- Carries two limit switches beside a vertical rod whose cams trip them.
- Datum: the rod's axis sideways, the lower post for height.
- Posts: two M6 hexagon posts, 88 mm to the right of the axis, at 0 and +80 mm.
- Switches: 31 mm high, reaching from 27 to 94 mm right of the axis, centred at -35 and +115 mm. Each has two M4 screws 39 mm from the axis, 10 mm above and below its centre. The screws reach 5 mm past the switch.
- The rod's axis is 12.5 mm in front of the mounting face; its cams are 22 mm across.
- Load: switch springs, and the jolt of each punched hole.
- Kept under a cover. 300 a year.

Switch position sets the stroke's ends, so the plate must not flex or loosen. It is flat S235, 5 mm thick. The M4 screws reach exactly 5 mm, so the thread uses the full thickness, about seven turns, and no nuts are needed behind.

The outline is 82 x 194 mm and backs both switches completely. Its left edge is 18 mm from the rod's axis, and the cams pass 1.5 mm in front of the mounting face in any case. The two 6.6 mm post holes fall between the switches, so their screws stay within reach with the switches mounted.

The outline, with 4 mm corners, and the clearance holes are laser cut. The four M4 holes are drilled and tapped. Zinc plating protects the threads, where paint would clog them.

The part in OpenSCAD (millimetres):

```openscad
// Switch plate. x and z are measured from the whole machine's origin:
// the rod's axis is at x = -720, the lower post at z = 1405.
// The switches mount on the front face, at y = -5.

$fn = 96;

SIDES = [-1, 1];
M6_CLEARANCE = 6.6;
DOG_D = 22;
SWITCH_FREE = 31;
SWITCH_HOLES = 20;
SWITCH_SCREW_D = 4;
SWITCH_PRESS = 3;
SWITCH_REACH = DOG_D / 2 + SWITCH_FREE - SWITCH_PRESS;
SWITCH_PLATE_T = 5;
SWITCH_POSTS = [[-632, 1405], [-632, 1485]];  // x, z
PUNCH_SWITCH_ROD_X = -720;
PUNCH_SWITCH_Z = [1370, 1520];

SWITCH_SCREWS = [for (z = PUNCH_SWITCH_Z, s = SIDES)
    [PUNCH_SWITCH_ROD_X + SWITCH_REACH, z + s * SWITCH_HOLES / 2]];

module oblong(u0, u1, v0, v1, radius) {
    translate([u0 + radius, v0 + radius])
        offset(r = radius)
            square([u1 - u0 - 2 * radius, v1 - v0 - 2 * radius]);
}

module holes(points, diameter) {
    for (p = points)
        translate(p) circle(d = diameter);
}

// Drawn in x and z, extruded from y = 0 to the front
rotate([90, 0, 0])
    linear_extrude(SWITCH_PLATE_T)
        difference() {
            oblong(-702, -620, PUNCH_SWITCH_Z[0] - 22, PUNCH_SWITCH_Z[1] + 22, 4);
            holes(SWITCH_POSTS, M6_CLEARANCE);
            holes(SWITCH_SCREWS, SWITCH_SCREW_D);
        }
```
